- The piece is a cross member under the hub of a cargo drone. The battery rack and the legs are tied to it.
- Positions are measured from its middle, along its length.
- Three hangers from the hub hold it at −122, 0 and +122 mm. Two end blocks sit at ±219 mm. All five are 22 mm long, with 30.4 mm square bores whose corners have a 4.7 mm radius, and are glued on.
- An M5 locking screw in each hanger comes in horizontally at mid-height and reaches 14 mm from the tube's axis.
- Worst load, a hard landing: 540 N upward at one end block, with about 1 kN along the tube.
- It works outdoors, in rain.
- 120 are needed a year, two per aircraft.

Five glued blocks slide over this piece, so it needs one constant outside shape: 30 mm square tube with 4.5 mm corners, which leaves 0.2 mm for glue. It is sawn to 460 mm, which ends flush with the outer blocks, then drilled in a jig and painted. The five 22 mm lengths under the blocks are masked, since glue on paint holds no better than the paint does.

The landing load acts 86 mm beyond the outer hanger's face: 540 × 0.086 = 46 N m. With a 1 mm wall the section modulus is about 980 mm³, so the stress is 47 MPa, and the 1 kN along the tube adds 9 MPa. The 6063-T6 yields at about 170 MPa.

Three 5.5 mm holes, at −122, 0 and +122 mm, let the locking screws enter the wall. They lie at mid-height of one side face, where vertical bending stresses the metal least. The screws hold the hangers' places even if a glue line fails.

The part in CadQuery (millimetres):

```python
"""Upper tube. It stands on end: z runs along it from one end, so its middle lies at z = 230; the holes are in the -x face."""

import cadquery as cq

CLEAR = {3: 3.4, 4: 4.5, 5: 5.5, 6: 6.6}
TUBE, TUBE_WALL, TUBE_CORNER = 30, 1, 4.5
UPPER_TUBE_L = 460
HANGER_X = (-122, 0, 122)


def tube_section(length, grow=0.0):
    return (
        cq.Workplane("XY")
        .rect(TUBE + 2 * grow, TUBE + 2 * grow)
        .extrude(length)
        .edges("|Z")
        .fillet(TUBE_CORNER + grow)
    )


bores = (
    cq.Workplane("YZ", origin=(-TUBE / 2, 0, UPPER_TUBE_L / 2))
    .pushPoints([(0, x) for x in HANGER_X])
    .circle(CLEAR[5] / 2)
    .extrude(TUBE_WALL)
)

bar = tube_section(UPPER_TUBE_L).cut(tube_section(UPPER_TUBE_L, -TUBE_WALL)).cut(bores)

result = bar
```
